Inside a small gimbal motor, a 12 V circuit board lies 1 mm above the aluminium floor of its housing, and two groups of soldered wire ends, centred 8 mm either side of the shaft axis on the x axis, point at that floor. They must never touch it, even when the drone shakes. The floor is a flat ring from 5.3 to 12.2 mm in radius, with a 5 mm wire hole at (0, 9.5) and a soft heat pad covering x = -8.7 to -2.7, y = 4.1 to 9.1, both of which must stay free; 36,000 pieces a year, two for each motor.

A thin film on the floor under each group of joints is enough. Polycarbonate film with adhesive is cut on a steel-rule die: it insulates 12 V easily and resists a sharp wire end better than lacquer would.

At 0.25 mm thick it leaves 0.75 mm for the solder joints in the 1 mm gap.

The piece measures 5 x 8 mm. Centred at x = 8 it starts 5.5 mm from the axis and its outer corners reach 11 mm, so it lies wholly on the ring. Its long side ends at y = 4, 0.1 mm short of the heat pad, and it stays clear of the wire hole. The shape is symmetrical, so one part serves both sides and fits either end up. Corners of 1 mm radius keep it from peeling.

CAD program (CadQuery, mm):

```python
"""Axis insulator."""

import cadquery as cq

INSULATOR, INSULATOR_T = (2 * 2.5, 2 * 4), 0.25

film = (
    cq.Workplane("XY")
    .rect(*INSULATOR)
    .extrude(INSULATOR_T)
    .edges("|Z")
    .fillet(1)
)

result = film
```
